Each jaw of a block clamp presses through a pad on one side, 960 mm long, of a layer of concrete pavers.

- The pavers are 70 mm high and differ by a few millimetres in size; small ones must be held as well as large ones.
- Grip: 16 kN, spread along the jaw, at every cycle. The layer hangs on friction alone.
- Backing: a flat steel strip, 70 mm high, held to the jaw by four M6 cap screws at 130 and 390 mm each side of the middle. Their heads, 10 mm across and 6 mm high, stand on the pad's side and must stay reachable. The pad is glued to the strip.
- Steel must never touch the blocks.
- The jaws at each end close to 940 mm apart, and the pad must pass between them.
- Sharp concrete edges, dust, 5 to 40 °C.
- 60 pads a year.

Solid rubber this wide is too stiff to reach a small paver beside a large one. I use a hollow profile of natural rubber, 45 Shore A, 70 mm high and 30 mm thick, with two 20 mm bores along its length. The grip gives 16 kN / (920 × 70 mm) = 0.25 MPa, under which I expect it to yield about 3 mm. That is to be tested on real layers.

It is cut to 920 mm, which leaves 10 mm at each end between the closed side jaws and covers nearly the whole row.

Four 12 mm holes go straight through, in line with the strip's screws. They run between the two bores, which are 36 mm apart for that reason. The screw heads sit 24 mm below the gripping face, far deeper than the rubber yields, and a key still reaches them. A worn pad comes away with its strip. Profile and drilling jig need no mould.

The part in OpenSCAD (millimetres):

```openscad
// Pad.

$fn = 96;

MAIN_BAR_L = 920;
PAD_H = 70;
PAD_T = 30;
PAD_BORE = 20;
PAD_BORE_PITCH = 36;
PAD_HOLE = 12;
PAD_YS = [-390, -130, 130, 390];

eps = 0.1;

function about(size, middle = 0) = [middle - size / 2, middle + size / 2];

module holes(d, points) {
    for (p = points)
        translate(p) circle(d = d);
}

length = MAIN_BAR_L;

module rubber() {
    difference() {
        rotate([90, 0, 0])
            linear_extrude(length, center = true)
                difference() {
                    translate([0, -PAD_H / 2]) square([PAD_T, PAD_H]);
                    holes(PAD_BORE, [for (z = about(PAD_BORE_PITCH)) [PAD_T / 2, z]]);
                }
        for (y = PAD_YS)
            translate([-eps, y, 0])
                rotate([0, 90, 0])
                    cylinder(d = PAD_HOLE, h = PAD_T + 2 * eps);
    }
}

rubber();
```
